Two identical springs, 6 mm apart, are the only guide of a solenoid valve's plunger in silane: they must keep it from touching a sleeve 0.25 mm away, and shut the valve when power fails. Each fits round an 8 mm hub against a 9.2 mm shoulder of the plunger, and lies in a 14.4 mm recess of a fixed ring, against a ledge with a 13.2 mm bore. Laser spots weld it to both plunger and ring, in a fixture that holds the plunger within 0.02 mm of the ring's axis. Shut, the hub stands 0.1 mm above the rim and the pair should press with about 1.1 N; fully open it stands 0.3 mm above, where the magnet can overcome 3.2 N. The valve moves by microns all the time it controls, without friction or shed particles, and 8,000 springs are needed a year.

Friction is ruled out, so the spring is a flat disc whose arms bend and nothing slides. Three curved arms, 1 mm wide, link an inner ring to a rim. Being five times as wide as thick, each arm is about 25 times stiffer sideways than in the direction of lift, which keeps the plunger centred.

The forces ask for 5.4 N/mm per spring. With 0.2 mm strip and 8.6 mm of free arm, straight arms would give 3 × 190,000 × 0.2³ / 8.6³ = 7 N/mm; the curve softens them to an estimated 5.4, still to be tested. Strip of 0.25 mm would nearly double the force and beat the magnet.

At full lift the arms see about 3 × 190,000 × 0.2 × 0.3 / 8.6² = 460 MPa. Soft stainless would take a set, so I use hard 301 strip, laser cut and left flat.

The slots are 0.4 mm wide. They begin at 9.2 mm and end at 12.8 mm diameter, so shoulder and ledge support only the rings and leave the arms free.

The model, in CadQuery:

```python
"""Flat spring. Three curved arms, each free for 8.6; they see about 460 MPa at full lift. Two springs hold the plunger 0.25 clear of the sleeve."""

import math

import cadquery as cq

SLIP = 0.05  # play on each side, round the rim and round the hub
SPRING_T = 0.2
SPRING_SEAT = 14.4
ARM_R, ARM_W, ARM_GAP, ARM_ARC = 5.5, 1, 0.4, 105
HUB_D = 8


def polar(r, angle):
    a = math.radians(angle)
    return r * math.cos(a), r * math.sin(a)


# radii of the gaps inside and outside the arms
r1 = ARM_R - ARM_W / 2 - ARM_GAP
r2 = ARM_R - ARM_W / 2
r3 = ARM_R + ARM_W / 2
r4 = ARM_R + ARM_W / 2 + ARM_GAP
mid = (ARM_ARC - 2) / 2

# one gap: inside one arm, across between two arm ends, then outside the next arm
gap = (
    cq.Workplane("XY")
    .moveTo(*polar(r1, -ARM_ARC))
    .threePointArc(polar(r1, -mid), polar(r1, 2))
    .lineTo(*polar(r3, 2))
    .threePointArc(polar(r3, mid), polar(r3, ARM_ARC))
    .lineTo(*polar(r4, ARM_ARC))
    .threePointArc(polar(r4, mid), polar(r4, -2))
    .lineTo(*polar(r2, -2))
    .threePointArc(polar(r2, -mid), polar(r2, -ARM_ARC))
    .close()
    .extrude(SPRING_T)
)

# drawn flat; fitted, its hub stands 0.1 above its rim when the valve is shut
spring = (
    cq.Workplane("XY")
    .circle(SPRING_SEAT / 2 - SLIP)
    .circle(HUB_D / 2 + SLIP)
    .extrude(SPRING_T)
)
for angle in (0, 120, 240):
    spring = spring.cut(gap.rotate((0, 0, 0), (0, 0, 1), angle))

result = spring
```
